Customers bolt their tools to the end of a robot's wrist. This part joins the last reducer to the tool, and passes an air hose and a cable through its middle.

- Tool side: ISO 9409-1-125-6-M10 (80 mm centring bore, six M10 on a 125 circle, 10 mm dowel).
- Reducer side: output 130 mm across, with eight M8 threads on a 100 circle and a 67 bore.
- A steel tube for the lines, 38 mm at its end, is pressed into the middle.
- Old grease from the reducer arrives between tube and bore, and must be able to leave at the rim.
- A 6 mm gauge pin at the rim sets the axis's zero.
- Load: 165 kg with its centre 0.35 m away, and 1,225 Nm of peak torque.
- The tool face may stand 30 mm ahead of the reducer. 60 a year.

Nearly everything here is round and must run true, so it is turned from C45, 160 mm across. The tool face stands 25 ahead of the reducer. A rim on the back reaches 3 mm over the reducer's output and centres the flange on it.

Eight M8 screws of class 12.9 carry the torque by friction: 8 x 29 kN x 0.15 is about 35 kN, against 1,225 Nm / 0.05 m = 24.5 kN. Their heads are sunk 9 mm so the tool face stays flat. Some of them come close to the M10 threads and the dowel hole, with about 2 mm of metal between.

The centring bore is 8 deep, which leaves 17 mm of length to grip the pressed tube. A 7 mm hole at 30 mm radius opens between tube and reducer bore, and meets a cross-hole to an M8 x 1 plug at the rim. The gauge hole lies opposite.

The part in build123d (millimetres):

```python
"""Tool flange."""

import math
from collections import namedtuple
from build123d import *

WRIST = 215  # wrist centre to the tool face
PX = (1, 0, 0)
PY = (0, 1, 0)
NY = (0, -1, 0)
PZ = (0, 0, 1)
NZ = (0, 0, -1)
PITCH = {3: 0.5, 4: 0.7, 5: 0.8, 6: 1, 8: 1.25, 10: 1.5, 12: 1.75, 16: 2, 20: 2.5}
TAP_DRILL = {3: 2.5, 4: 3.3, 5: 4.2, 6: 5, 8: 6.8, 10: 8.5, 12: 10.2, 16: 14, 20: 17.5}
CLEARANCE = {3: 3.4, 4: 4.5, 5: 5.5, 6: 6.6, 8: 9, 10: 11, 12: 13.5, 16: 17.5, 20: 22}
COUNTERBORE = {3: 6.5, 4: 8, 5: 10, 6: 11, 8: 15, 10: 18, 12: 20, 16: 26, 20: 33}
LEAD = 0.8  # lead-in chamfers
ON_TOP, BELOW = (Align.CENTER, Align.CENTER, Align.MIN), (Align.CENTER, Align.CENTER, Align.MAX)
Holes = namedtuple("Holes", "at out d depth kind size sink pitch through", defaults=(False,))
Seat = namedtuple("Seat", "at out d depth lead", defaults=(0,))
Pad = namedtuple("Pad", "at out corners stock", defaults=(12,))
Window = namedtuple("Window", "at out corners depth")
Rebate = namedtuple("Rebate", "at out inner d depth")


def tapped(at, out, size, depth, fine=None):
    return Holes(at, out, size - fine if fine else TAP_DRILL[size], depth, "tap", size, 0, fine or PITCH[size])


def clear(at, out, size, depth, sink=0):
    """Screw holes; at is where the heads bear, at the foot of a counterbore that is sink high."""
    return Holes(at, out, CLEARANCE[size], depth, "drill", size, sink, 0)


def drilled(at, out, d, depth):
    return Holes(at, out, d, depth, "drill", 0, 0, 0)


def port(at, out, passage, d=5):
    """The M8 x 1 thread of a grease nipple or outlet plug, and the passage that leads on."""
    return [tapped([at], out, 8, 10, 1), drilled([at], out, d, passage)]


def reamed(at, out, d, depth):
    return Holes(at, out, d, depth, "ream", 0, 0, 0)


def zero_hole(at, out):
    """One of a pair across a joint: a gauge with two pins enters both at the joint's zero, where its encoder is mastered."""
    return reamed([at], out, 6, 9)


def polar(radius, angle):
    return radius * math.cos(math.radians(angle)), radius * math.sin(math.radians(angle))


def across(at, out):
    """The plane through at, square to an axis; sketches on it are in (x, y), (x, z) or (y, z)."""
    return Plane(at, *((PX, PZ) if out[2] else (PX, NY) if out[1] else (PY, PX)))


def spots(at, out, places):
    return [tuple(across(at, out).from_local_coords(p)) for p in places]


def ring(at, out, pcd, count, start=None):
    """A bolt circle; unless start is given it straddles the centre lines."""
    first = 180 / count if start is None else start
    return spots(at, out, [polar(pcd / 2, first + 360 * k / count) for k in range(count)])


def hull(corners, grow=0):
    """The face inside a band laid anticlockwise round the circles (u, v, radius)."""
    circles = [(Vector(u, v), r + grow) for u, v, r in corners]
    if len(circles) == 1:
        return Face(Wire.make_circle(circles[0][1], Plane(circles[0][0])))
    pairs = list(zip(circles, circles[1:] + circles[:1]))
    normals = [math.degrees(math.atan2((q - p).Y, (q - p).X) - math.acos((r - s) / (q - p).length)) for (p, r), (q, s) in pairs]
    edges = []
    for k, ((p, r), (q, s)) in enumerate(pairs):
        wrap = (normals[k] - normals[k - 1]) % 360
        edges.append(Edge.make_three_point_arc(*(p + Vector(polar(r, normals[k] - wrap * part)) for part in (1, 0.5, 0))))
        edges.append(Edge.make_line(p + Vector(polar(r, normals[k])), q + Vector(polar(s, normals[k]))))
    return Face(Wire(edges))


def broken(outline):
    """The outline with each corner (u, v, chamfer) broken."""
    points = []
    for k, (u, v, *size) in enumerate(outline):
        if size and size[0]:
            for a, b, *_ in (outline[k - 1], outline[(k + 1) % len(outline)]):
                part = size[0] / math.hypot(a - u, b - v)
                points.append((u + (a - u) * part, v + (b - v) * part))
        else:
            points.append((u, v))
    return points


def polygon(outline):
    return Face(Wire.make_polygon(broken(outline)))


def turn(outline, at=(0, 0, 0), out=PZ, mode=Mode.ADD):
    """Revolves an outline of (radius, height) about the axis out."""
    plane = Plane(at, z_dir=out)
    revolve(Plane(at, plane.x_dir, -plane.y_dir) * polygon(outline), Axis(at, out), mode=mode)


def sleeve(bore, outside, z0, z1, lead=0):
    """The outline of a plain ring."""
    return [(bore / 2, z0, lead), (outside / 2, z0, lead), (outside / 2, z1, lead), (bore / 2, z1, lead)]


def prism(face, at, out, length, mode=Mode.ADD):
    extrude(across(at, out) * face, length, dir=out, mode=mode)


def machine(features):
    """Cuts faces, windows, seats and holes into the part that is being built."""
    for f in features:
        if isinstance(f, Pad):
            prism(hull(f.corners), f.at, f.out, f.stock, Mode.SUBTRACT)
        elif isinstance(f, Window):
            prism(hull(f.corners), f.at, f.out, -f.depth, Mode.SUBTRACT)
        elif isinstance(f, Rebate):
            turn(sleeve(f.inner, f.d, -f.depth, 0), f.at, f.out, Mode.SUBTRACT)
        elif isinstance(f, Seat):
            r = f.d / 2
            turn([(0, 0), *([(r + f.lead, 0), (r, -f.lead)] if f.lead else [(r, 0)]), (r, -f.depth), (0, -f.depth)], f.at, f.out, Mode.SUBTRACT)
        else:
            with Locations(*(Plane(p, z_dir=f.out) for p in f.at)):
                Cylinder(f.d / 2, f.depth + 3 * f.pitch, align=BELOW, mode=Mode.SUBTRACT)
                if f.kind == "tap":
                    Cylinder(f.size / 2, f.depth, align=BELOW, mode=Mode.SUBTRACT)
                if f.sink:
                    Cylinder(COUNTERBORE[f.size] / 2, f.sink, align=ON_TOP, mode=Mode.SUBTRACT)


Reducer = namedtuple("Reducer", "outside body long flange case_pcd case_screws case_size output pcd screws size bore ratio")
J6_RV = Reducer(192, 160, 65, (-25, -5), 176, 12, 6, 130, 100, 8, 8, 67, 32.5)  # hollow, 490 Nm
PILOT = 3  # how deep an output sits in its link
J6_FACE_X = WRIST - 25
TOOL_D, TOOL_PCD, TOOL_PILOT, TOOL_T = 160, 125, 80, WRIST - J6_FACE_X
TOOL_DOWEL = [polar(TOOL_PCD / 2, 30)]
TOOL_FLANGE = [(19, 0, 0.5), (J6_RV.output / 2, 0), (J6_RV.output / 2, -PILOT, LEAD), (TOOL_D / 2, -PILOT, 1), (TOOL_D / 2, TOOL_T, 1), (TOOL_PILOT / 2, TOOL_T, LEAD), (TOOL_PILOT / 2, TOOL_T - 8), (19, TOOL_T - 8, 0.5)]
J6_OUTPUT_SCREWS = clear(ring((0, 0, TOOL_T - 9), PZ, J6_RV.pcd, J6_RV.screws), PZ, 8, TOOL_T - 9, 9)
J6_OUTLET = (0, -TOOL_D / 2, 9)
TOOL_FLANGE_CUTS = [J6_OUTPUT_SCREWS, tapped(ring((0, 0, TOOL_T), PZ, TOOL_PCD, 6, 0), PZ, 10, 16), reamed(spots((0, 0, TOOL_T), PZ, TOOL_DOWEL), PZ, 10, 12),
                    drilled([(0, -30, 0)], NZ, 7, J6_OUTLET[2]), *port(J6_OUTLET, NY, TOOL_D / 2 - 25, 7), zero_hole((0, TOOL_D / 2, TOOL_T / 2), PY)]
outline = TOOL_FLANGE
cuts = TOOL_FLANGE_CUTS

with BuildPart() as part:
    turn(outline)
    machine(cuts)

result = part.part
```
